The warm chamber of a flask incubator starts as a U-shaped trough of 1.2 mm stainless sheet, 864 mm wide inside, 584.5 mm from front to rear and with walls that end 465 mm above the floor, their upper rear corners rounded to 1.2 mm. What is missing is whatever closes its top and its rear end, tight against moist air at up to 60 °C and wiping with 70% ethanol, and able to carry light foam strips on top. The trough's front end is welded to the cabinet's front sheet of 1.5 mm mild steel, which the new part must also meet; the volume is 400 a year.

Top and rear could be two plates, but they would meet in an 864 mm weld at the hardest corner to clean. I make them from one sheet with a single bend, so that corner is solid metal with a 1.2 mm inside radius.

The material is 304 stainless, 1.2 mm thick like the trough. The two weld together without a change of alloy or thickness, and a scratch in the coating doesn't rust in the moist air. Only the front seam joins it to mild steel, and takes a 309L filler.

The part is 866.4 mm wide, the trough's inside plus both walls. It therefore lies on the wall edges instead of dropping between them, and all seams can be welded from outside. The rear leg reaches down to the underside of the floor and covers the trough's end. There are no holes. Powder coating comes after welding.

CAD program (build123d, mm):

```python
"""Liner cap, drawn in its place in the cabinet.

x = 0 is the cabinet's front face, with the rear toward -x, y = 0 its left side and z = 0 the ground; the trough's floor is at z = 212.
"""

from itertools import pairwise
from build123d import *

SHELL_T = 1.5
THIN_T = 1.2
MID = 500
CHAMBER_W = 864
CHAMBER_X = -586
FLOOR_Z = 212
CEILING_Z = 677
WALL_L, WALL_R = MID - CHAMBER_W / 2, MID + CHAMBER_W / 2


def folded(plane, span, corners, t, r=None):
    """Bent sheet that lies to the left of the line through corners, and runs square to their plane over span."""
    r, points = r or t, [Vector(*c) for c in corners]
    lefts = [(b - a).normalized().rotate(Axis.Z, 90) for a, b in pairwise(points)]
    other = [p + (a + b) * t / (1 + a.dot(b)) for p, a, b in zip(points, lefts[:1] + lefts, lefts + lefts[-1:])]
    outer = [a.cross(b).Z > 0 for a, b in pairwise(lefts)]
    way = Vector([abs(v) for v in plane.z_dir])
    with BuildPart() as sheet:
        with BuildSketch(Plane(way * min(span), plane.x_dir, plane.z_dir)):
            with BuildLine():
                FilletPolyline(*points, radius=[r + t * k for k in outer])
                FilletPolyline(*other, radius=[r + t * (not k) for k in outer])
                Line(points[0], other[0])
                Line(points[-1], other[-1])
            make_face()
        extrude(amount=abs(span[1] - span[0]), dir=way)
    return sheet.part


with BuildPart() as cap:  # ceiling and rear wall
    add(folded(Plane.XZ, (WALL_L - THIN_T, WALL_R + THIN_T),
               [(CHAMBER_X, FLOOR_Z - THIN_T), (CHAMBER_X, CEILING_Z), (-SHELL_T, CEILING_Z)], THIN_T))

result = cap.part
```
